One beam carries two motors of a quadcopter and crosses under its body. Each craft has two, front and rear, and one part must serve both: 400 a year.

Datum: midway between the motor axes, x along the beam, y to the nearer end of the body, mm.
- Motors: axes at x ±138, each on a guard plate 4 thick, whose hub, 29 across, lies on the beam. M3 screws from below at ±8 along x and ±9.5 along y; the pair at ±9.5 also holds a leg under the beam. A 7 mm opening under the shaft.
- Body floor on top, x ±41 at the beam: M3 screws from below at (±34.5, 7.5) and (±34.5, −26.5).
- A plug, 15.6 × 8.2, passes down at (0, −6.5), with 1 free all round.
- Two leads, 4.2 thick, rise at (±3.6, −29.5).
- At the rear, a camera's ribbon passes through a slot in the floor, 19 along x and 3 along y, at (0, 10.5).
- Loads: 10 N thrust up at each motor; 25 N up from a landing, 39 outboard of a motor.
- Mass matters, and bending upsets the flight control.

A straight beam under the body lets the lift of both motors balance through one piece. It is flat, so I rout it from 4 mm glass-epoxy laminate, which is stiff for its mass and needs no tooling.

The beam is widest at the body, where its screws sit 34 mm apart, and narrows to 21 mm near the motors. Three slots on each side take out mass. At the first slot about 19 mm of width is left, and the landing load acts 124 mm further out: 25 × 124 / (19 × 4² / 6) = 61 MPa, under a fifth of the laminate's strength. I keep 4 mm for stiffness, as 3 mm would bend 2.4 times as far.

Round tips of 15 mm radius carry the guard's whole hub. Under the body the inner edge steps back to y −25.5, which clears the two leads by 1.9 mm, and the outer edge to y 8.5, which clears the ribbon's slot by 0.5 mm. The plug gets a 17.6 × 10.2 mm opening. Screw holes are 3.2 mm, with lead-ins below.

CAD program (CadQuery, mm):

```python
"""Arm. One beam from motor to motor, drawn as the rear one; the front one is the same piece turned round.

The origin is the middle of the craft, so the brief's datum lies at (0, 103.5); z = 0 is the beam's underside.
"""

import math
import cadquery as cq

MOTOR_X, MOTOR_Y = 138, 103.5
ROTORS = {  # side, end, hand (1: anticlockwise from above), angle of the first blade
    "front left": (1, -1, -1, 76),
    "front right": (-1, -1, 1, 70),
    "rear right": (-1, 1, -1, 87),
    "rear left": (1, 1, 1, 63),
}
CORNERS = [(side, end) for side, end, _, _ in ROTORS.values()]
ARM_T = 4
M3_HOLE = 3.2
LEAD_IN = 0.3
BULGE = 41
ROOT_PILLAR = (34.5, 111)
ARM_BOLT = (34.5, 77)
STACK_Y = -97
XT60_W = 15.6
XT60_H = 8.2
KEY_PLAY = 1
ARM_TIP_R, ARM_BACK, ARM_FRONT = 15, 114, ((124, 93), (52, 82))
ARM_LOBE_X, ARM_ROOT_Y, ARM_R = 49, (69, 119), 5
ARM_WAIST_X, ARM_WAIST_Y = (20, 28), (78, 112)  # under the body
ARM_SLOTS = [((53, 98.5, 6.5), (69, 100, 5.5)), ((85, 101.5, 5), (97, 102.5, 4.5)), ((109.5, 103.5, 3.5), (118, 103.5, 3.5))]  # end circles x, y, r
MOTOR_CROSS = (16, 19)
SHAFT_OPENING = 7


def quad(x, y):
    """A point and its mirror images in both centre planes."""
    return list(dict.fromkeys((side * x, end * y) for side, end in CORNERS))


ARM_BOLTS = quad(*ARM_BOLT)
ARM_HOLES, LEG_HOLES = quad(MOTOR_CROSS[0] / 2, 0), quad(0, MOTOR_CROSS[1] / 2)  # two screws hold a motor, two more take the leg with it
MOTOR_HOLES = ARM_HOLES + LEG_HOLES


def key_opening():
    """Lets the plug through."""
    return (
        cq.Workplane("XY")
        .rect(XT60_W + 2 * KEY_PLAY, XT60_H + 2 * KEY_PLAY)
        .extrude(ARM_T)
        .edges("|Z")
        .fillet(2)
    )


def arm_slot(start, end):
    """An opening round two end circles and their common tangents."""
    (x0, y0, r0), (x1, y1, r1) = start, end
    along, lean = math.atan2(y1 - y0, x1 - x0), math.acos((r0 - r1) / math.hypot(x1 - x0, y1 - y0))

    def touch(x, y, r, way):
        return (x + r * math.cos(along + way * lean), y + r * math.sin(along + way * lean))

    return (
        cq.Workplane("XY")
        .moveTo(*touch(x0, y0, r0, -1))
        .lineTo(*touch(x1, y1, r1, -1))
        .threePointArc(touch(x1, y1, r1, 0), touch(x1, y1, r1, 1))
        .lineTo(*touch(x0, y0, r0, 1))
        .threePointArc(touch(x0, y0, -r0, 0), touch(x0, y0, r0, -1))
        .close()
        .extrude(ARM_T)
    )


near, far = ARM_ROOT_Y
(waist_in, waist_out), (waist_near, waist_far) = ARM_WAIST_X, ARM_WAIST_Y
half = [(waist_in, waist_near), (waist_out, near), (ARM_LOBE_X - 2, near), (ARM_LOBE_X + 1, ARM_FRONT[1][1] - 0.5), ARM_FRONT[0], (MOTOR_X, ARM_FRONT[0][1]),
        (MOTOR_X, ARM_BACK), (ARM_LOBE_X + 1, ARM_BACK), (BULGE + 1, far), (waist_out, far), (waist_in, waist_far)]
motors = [(side * MOTOR_X, MOTOR_Y) for side in (1, -1)]
root_holes = [(x, y) for x, y in quad(*ROOT_PILLAR) + ARM_BOLTS if y > 0]
motor_holes = [(x + dx, y + dy) for x, y in motors for dx, dy in MOTOR_HOLES]

arm = (
    cq.Workplane("XY")
    .polyline(half + [(-x, y) for x, y in reversed(half)])
    .close()
    .extrude(ARM_T)
    .union(cq.Workplane("XY").pushPoints(motors).circle(ARM_TIP_R).extrude(ARM_T))
    .edges("|Z")
    .filter(lambda e: abs(e.Center().x) < MOTOR_X and abs(abs(e.Center().x) - ARM_FRONT[0][0]) > 0.1)
    .fillet(ARM_R)
)

for start, end in ARM_SLOTS:
    slot = arm_slot(start, end)
    arm = arm.cut(slot).cut(slot.mirror("YZ"))

arm = arm.cut(key_opening().translate((0, -STACK_Y, 0)))
arm = arm.cut(cq.Workplane("XY").pushPoints(motors).circle(SHAFT_OPENING / 2).extrude(ARM_T))
arm = arm.cut(cq.Workplane("XY").pushPoints(root_holes + motor_holes).circle(M3_HOLE / 2).extrude(ARM_T))

# The edges at which screws enter
arm = (
    arm.faces("<Z")
    .edges("%CIRCLE")
    .filter(lambda e: abs(e.radius() - M3_HOLE / 2) < 0.01)
    .chamfer(LEAD_IN)
)

result = arm
```
